Keep dust and glue off the rails of a robot's sideways axis with a simple front cover. It bridges two columns, each 28 mm wide and 550 mm apart, whose front faces are the datum plane. Each has two M4 threads, 590 mm apart from column to column and 19.5 mm above and below the axis's centreline. The carriage moves behind the cover, 1 mm behind that plane, and its two arms reach forward round it, with their inner faces 43.5 mm from the centreline. What they carry passes 7 mm in front of the plane. Nobody should need to lean on it, and there are 300 to make each year.

With 7 mm between the columns' front plane and the moving head, a thin strip is all that fits. It is 4 mm thick, which leaves 3 mm in front, and 78 mm wide, which leaves 4.5 mm to each carriage arm.

It is extruded in 6063-T6, sawn to 602 mm and drilled with four 4.5 mm holes. The length stays 2 mm inside each column's outer face. The long edges are bevelled down to 2 mm, and six fine grooves run along the middle.

The price of the thin section is stiffness. Its ends are screwed flat against the columns, so it bends as a strip clamped over the 550 mm between them. With I of about 390 mm⁴, a push of some 30 N at mid-span closes the 1 mm gap and the strip touches the carriage. I accept that for a dust cover. Its weight acts along its width, where it is stiff, so it doesn't sag by itself.

The part in CadQuery (millimetres):

```python
"""X cover, drawn lying flat: z = 0 is the columns' front plane, +Z points forward and +Y up; y = 0 is the axis's centreline."""

import cadquery as cq

CLEAR = {3: 3.4, 4: 4.5, 5: 5.5, 6: 6.6, 8: 9}
BASE_W = 550
GROOVE_W, GROOVE_DEEP = 1.8, 0.25
COLUMN_SCREW_X = 20
STRIP_W, STRIP_T, X_COVER_L, COVER_SCREW_Y = 78, 4, 602, 19.5


def grooves(middles, top):
    """Vee grooves along a profile's top, from right to left."""
    return [p for x in sorted(middles, reverse=True) for p in ((x + GROOVE_W / 2, top), (x, top - GROOVE_DEEP), (x - GROOVE_W / 2, top))]


def strip_section():
    edge = [(STRIP_W / 2, 0), (STRIP_W / 2, 2), (STRIP_W / 2 - 6, STRIP_T)]
    return edge + grooves([4 * (k - 2.5) for k in range(6)], STRIP_T) + [(-a, b) for a, b in reversed(edge)]


X_COVER_SCREW = BASE_W / 2 + COLUMN_SCREW_X
length = X_COVER_L
screw_x = X_COVER_SCREW

result = (
    cq.Workplane("YZ")
    .polyline(strip_section())
    .close()
    .extrude(length / 2, both=True)
    .copyWorkplane(cq.Workplane("XY", origin=(0, 0, STRIP_T)))
    .rarray(2 * screw_x, 2 * COVER_SCREW_Y, 2, 2)
    .hole(CLEAR[4])
)
```
